Design the right-hand guide for two slide-in data modules, one 36 mm above the other. Measure from the slot's centre plane, the chassis' rear face and its underside.

Each module is 129.4 mm wide and needs 0.8 mm of sideways float each side. The lower one stands from 11 to 33.2 up and enters over a sill 10.6 up. Its sides, 1.2 mm thick, end 318 in when home; stop it there against 80 N, shared with the left guide. Its flank vents, 26 long and 13.5 high, are centred 56 and 108 in and 22.75 up. Their air must reach a fan on the far side of your part.

Fix to the rear frame (inner face 1.2 in, holes for M3 screws 72.3 out, 16 and 69 up) and to the floor (top 1.2 up, holes for 3.2 mm blind rivets 74 out, at 100, 205 and 310 in). A fan bay begins 79.9 out. The cover's underside is 86.8 up. We build 2,000 a year.

A wall of 1.21 mm galvanised steel, 65.5 mm from the centre plane, gives the 0.8 mm float. It is punched and folded, and the rails are lanced from the wall itself, so no strips have to be joined on. Each track has six ledges below the module and six above, 20 mm long at 52 mm pitch. The lower ones are level with the sill at 10.6 mm, the upper ones at 33.8 mm.

The openings that the ledges leave lie inside the tracks. Turned the other way, the 6 mm openings of the two middle rows, 11.6 mm apart, would run into each other.

Four vents match the modules' and fit between ledges with 3 mm to spare. An 8 mm tab at 318 mm stops each module. With the float taken up it is loaded at most 2.8 mm out: 40 x 2.8 / 1.95 = 57 MPa. Two small rear flanges have tapped collars for the frame's screws, and a foot takes the floor rivets.

The part in CadQuery (millimetres):

```python
"""Right guide, as seen from the rear.

x = 0 is the chassis' middle plane, 55.3 to the left of the slot's centre plane;
y = 0 is the chassis' rear face and z = 0 its underside.
"""

import cadquery as cq

T, R = 1.21, 1  # 18 gauge, inside bend radius
H = T / 2
RELIEF, RELIEF_PAST = 1.3, 0.8
CLEAR_M3 = 3.4
COLLAR_H = 1.2
LEDGE_W, LEDGE_L, STOP_W = 20, 6, 8
HEIGHT = 88
RIM = HEIGHT - T - R
SLOT_X = 55.3
SLOT_W = 130
SLOT_Z = 10.6
SLOT_PITCH = 36
SLOT_END = 324
TRACK_W = SLOT_W + 1
TRACK_TOP = 33.8
LEDGE_Y, VENT_Y, VENT_W, VENT_Z = range(30, 300, 52), (56, 108), 26, (16, 29.5)
SLED_NOSE = 318
SLED_Z = 11
SLED_TOP = 33.2

GUIDE_SCREW_Z = (16, 69)
GUIDE_SCREWS = [(SLOT_X + 72.3, z) for z in GUIDE_SCREW_Z]
GUIDE_RIVETS = [(SLOT_X + TRACK_W / 2 + 8.5, y) for y in (100, 205, 310)]

# each row is a ledge's height and the way that its opening lies
SLOT_ROWS = [(z + k * SLOT_PITCH, way) for k in (0, 1) for z, way in ((SLOT_Z - H, 1), (TRACK_TOP + H, -1))]
GUIDE_STOPS = [(SLED_Z + SLED_TOP) / 2 + k * SLOT_PITCH for k in (0, 1)]

x = SLOT_X + TRACK_W / 2 + H


def flange(body, plane, width, length):
    """A flange with its reliefs, bent from the web's edge along the plane's normal."""
    reach = H + R + RELIEF_PAST
    top = T + H + reach + 1
    notch = (
        plane.workplane(offset=-RELIEF)
        .center(x, T + H + (reach - 3 * T) / 2)
        .rect(T + 0.02, reach + 3 * T)
        .extrude(length + 2 * RELIEF)
    )
    bent = (
        plane.moveTo(x - H, top)
        .lineTo(x - H, 2 * T + R)
        .tangentArcPoint((x + H + R, T), relative=False)
        .lineTo(x + width, T)
        .lineTo(x + width, 2 * T)
        .lineTo(x + H + R, 2 * T)
        .tangentArcPoint((x + H, 2 * T + R), relative=False)
        .lineTo(x + H, top)
        .close()
        .extrude(length)
    )
    return body.cut(notch).union(bent)


def web_cut(points, wide, high):
    """Rectangular openings through the web, centred on (y, z) points."""
    return cq.Workplane("YZ", origin=(x - H, 0, 0)).pushPoints(points).rect(wide, high).extrude(T)


def tabs(points, wide, high):
    """Tabs that point into the bay from the web's outer face."""
    return cq.Workplane("YZ", origin=(x + H, 0, 0)).pushPoints(points).rect(wide, high).extrude(-(LEDGE_L + H))


guide = cq.Workplane("XY", origin=(x - H, T, T + 3)).box(T, SLOT_END - T, RIM - T - 3, centered=False)
guide = flange(guide, cq.Workplane("XZ", origin=(0, SLOT_END, 0)), 13.5, SLOT_END - 90)
for z in GUIDE_SCREW_Z:
    guide = flange(guide, cq.Workplane("XY", origin=(0, 0, z - 6)), 12, 12)

# in line with the modules' vents, for the fan on the far side
vents = [(y, rise + sum(VENT_Z) / 2) for rise in (0, SLOT_PITCH) for y in VENT_Y]
guide = guide.cut(web_cut(vents, VENT_W, VENT_Z[1] - VENT_Z[0]))

# collars for the screws
guide = guide.union(
    cq.Workplane("XZ", origin=(0, 2 * T, 0)).pushPoints(GUIDE_SCREWS).circle((3 + T) / 2).extrude(-COLLAR_H)
)
guide = guide.cut(
    cq.Workplane("XZ", origin=(0, 2 * T + COLLAR_H, 0))
    .pushPoints(GUIDE_SCREWS)
    .circle(3 / 2)
    .extrude(2 * (T + COLLAR_H))
)

guide = guide.cut(cq.Workplane("XY").pushPoints(GUIDE_RIVETS).circle(CLEAR_M3 / 2).extrude(2 * T + 2))

# ledges that point into the bay
guide = guide.cut(web_cut([(y, z + way * LEDGE_L / 2) for y in LEDGE_Y for z, way in SLOT_ROWS], LEDGE_W, LEDGE_L))
guide = guide.union(tabs([(y, z) for y in LEDGE_Y for z, way in SLOT_ROWS], LEDGE_W, T))

# upright tabs that end a module's travel
guide = guide.cut(web_cut([(SLED_NOSE + H - LEDGE_L / 2, z) for z in GUIDE_STOPS], LEDGE_L, STOP_W))
guide = guide.union(tabs([(SLED_NOSE + H, z) for z in GUIDE_STOPS], T, STOP_W))

result = guide
```
